At the top of a two-part plastic case, this part gives a chain its hold and must bear a 50 N snag. The chain's first link is of 1.3 mm wire and swings freely through it. The case offers a well across its seam, 1.3 mm wide, 4.8 mm long at the mouth and 6.2 mm at its bottom. From the well's centre line, a hole of at least 1.15 mm starts 3.1 mm to the front and another 3.1 mm to the rear. Both lie 2.2 mm below the case's top and run away from each other, the shorter to 6.1 mm. The two case halves close over the part along these holes. It sees sweat and rain; 20,000 are needed each year.

The two opposed holes suggest a staple whose feet turn outward, locked in once the case is shut. It is bent from 1.1 mm nickel-coated 301 spring wire, which clears the well by 0.1 mm each side, and is tumbled bright.

The legs stand 3.5 mm apart on centres, so 2.4 mm is free between them. The crown rises 3.0 mm above the case and leaves 1.9 mm under it for the 1.3 mm link.

Each foot bends out at R1.2 and runs straight for 2.6 mm. At 25 N a foot, bearing 4.2 mm from the line of pull, the crown sees up to 105 N mm: 105 / 0.131 = 800 MPa, or about 1050 with its curvature, where such spring wire bears about 1600. On the plastic, 25 N over 1.1 x 2.2 mm is 10 MPa. The toes have 0.25 mm chamfers to find their holes as the case closes.

The part in build123d (millimetres):

```python
"""Anchor eye.

The origin is on the case's seam, 19.4 below the case's top; y points up and z to the front. The well's centre line is at z = -1.8."""

from build123d import *

CASE_H = 38.8
ANCHOR_WIRE, ANCHOR_RISE = 1.1, 3.0
ANCHOR_R, ANCHOR_Z, ANCHOR_FOOT_Y, ANCHOR_FOOT_R, ANCHOR_FOOT, ANCHOR_TOE = 1.75, -1.8, 17.2, 1.2, 2.6, 0.25


def round_wire(path, d):
    """Wire of diameter d along a centre line."""
    with BuildPart() as wire:
        with BuildSketch(Plane(path @ 0, z_dir=path % 0)):
            Circle(d / 2)
        sweep(path=path)
    return wire.part


def anchor_path():
    """A staple with a foot turned out to each shell."""
    crown = CASE_H / 2 + ANCHOR_RISE - ANCHOR_WIRE / 2
    knee, heel, toe = ANCHOR_FOOT_Y + ANCHOR_FOOT_R, ANCHOR_R + ANCHOR_FOOT_R, ANCHOR_R + ANCHOR_FOOT_R + ANCHOR_FOOT
    at = lambda y, z: (0, y, ANCHOR_Z + z)
    with BuildLine() as line:
        last = Line(at(ANCHOR_FOOT_Y, toe), at(ANCHOR_FOOT_Y, heel))
        last = TangentArc(last @ 1, at(knee, ANCHOR_R), tangent=last % 1)
        last = Line(last @ 1, at(crown - ANCHOR_R, ANCHOR_R))
        last = ThreePointArc(last @ 1, at(crown, 0), at(crown - ANCHOR_R, -ANCHOR_R))
        last = Line(last @ 1, at(knee, -ANCHOR_R))
        last = TangentArc(last @ 1, at(ANCHOR_FOOT_Y, -heel), tangent=last % 1)
        Line(last @ 1, at(ANCHOR_FOOT_Y, -toe))
    return line.wire()


with BuildPart() as anchor:
    add(round_wire(anchor_path(), ANCHOR_WIRE))
    chamfer(anchor.faces().filter_by(GeomType.PLANE).edges(), ANCHOR_TOE)

result = anchor.part
```
